Under a router's ram, a gap beside the swivel head leaves a running toothed belt open to foam dust and fingers, and we need something to shut it, 60 a year. With the swivel axis as datum, the ram's 20 mm foot plate has a window 122 mm wide that runs from 40 to 144 mm behind the axis, and the foot itself ends 165 mm behind. The head's round plate, 270 mm across, covers the front of that window; it hangs on a resin layer 2 mm thick and of the same diameter, and it must come off without disturbing its setting. The round plate carries the belt's servo, which passes through the window with it; the servo's mounting plate is 116 mm wide and reaches 141 mm behind the axis.

Only a thin crescent of the window stays open behind the round plate, so a small flat piece is enough. It is 2 mm DC01, laser-cut and powder-coated, and lies against the foot in the same 2 mm layer as the resin.

Its front edge is an arc of 136 mm radius, which leaves 1 mm round the resin. The guard can therefore be fitted or removed with the head plate in place. It must come off before the head plate is lowered, and go back after it is refitted: the servo's mounting plate reaches 5 mm past the arc in the middle, and further towards its ends, and would catch on the guard. Taking the guard off leaves the resin, and so the head's setting, untouched. The blank is 180 mm wide, 29 mm past the window on each side, and ends 163 mm behind the axis, just inside the foot's edge.

Two M5 screws hold it, 76 mm to each side and 144 mm back. There they miss both the window and the round plate. Their holes are 6.5 mm, so the guard can be shifted to even out the gap.

The part in FreeCAD (millimetres):

```python
"""Belt guard. Shuts the servo's window behind the head plate"""

import FreeCAD as App
import Part
from FreeCAD import Vector

DOWN = Vector(0, 0, -1)


def pm(*sizes):
    """Each size to both sides of the middle."""
    return [side * size for size in sizes for side in (-1, 1)]


def grid(xs, ys, zs=0):
    xs, ys, zs = (v if isinstance(v, (list, tuple)) else [v] for v in (xs, ys, zs))
    return [Vector(x, y, z) for x in xs for y in ys for z in zs]


SHEET = 2
HEAD_PLATE_D = 270
BELT_GUARD_SCREWS = grid(pm(76), 144)


def rods(points, way, d, length):
    return [Part.makeCylinder(d / 2, length, p, way) for p in points]


def holes(shape, points, way, d, depth):
    return shape.cut(rods(points, way, d, depth))


guard = Part.makeBox(180, 56, SHEET, Vector(-180 / 2, 135 - 56 / 2, -SHEET))
corners = [e for e in guard.Edges if e.BoundBox.ZLength > SHEET / 2]
guard = guard.makeFillet(4, corners)
guard = guard.cut(Part.makeCylinder(HEAD_PLATE_D / 2 + 1, 3 * SHEET, Vector(0, 0, -2 * SHEET)))
guard = holes(guard, BELT_GUARD_SCREWS, DOWN, 6.5, SHEET)

result = guard
Part.show(result)
```
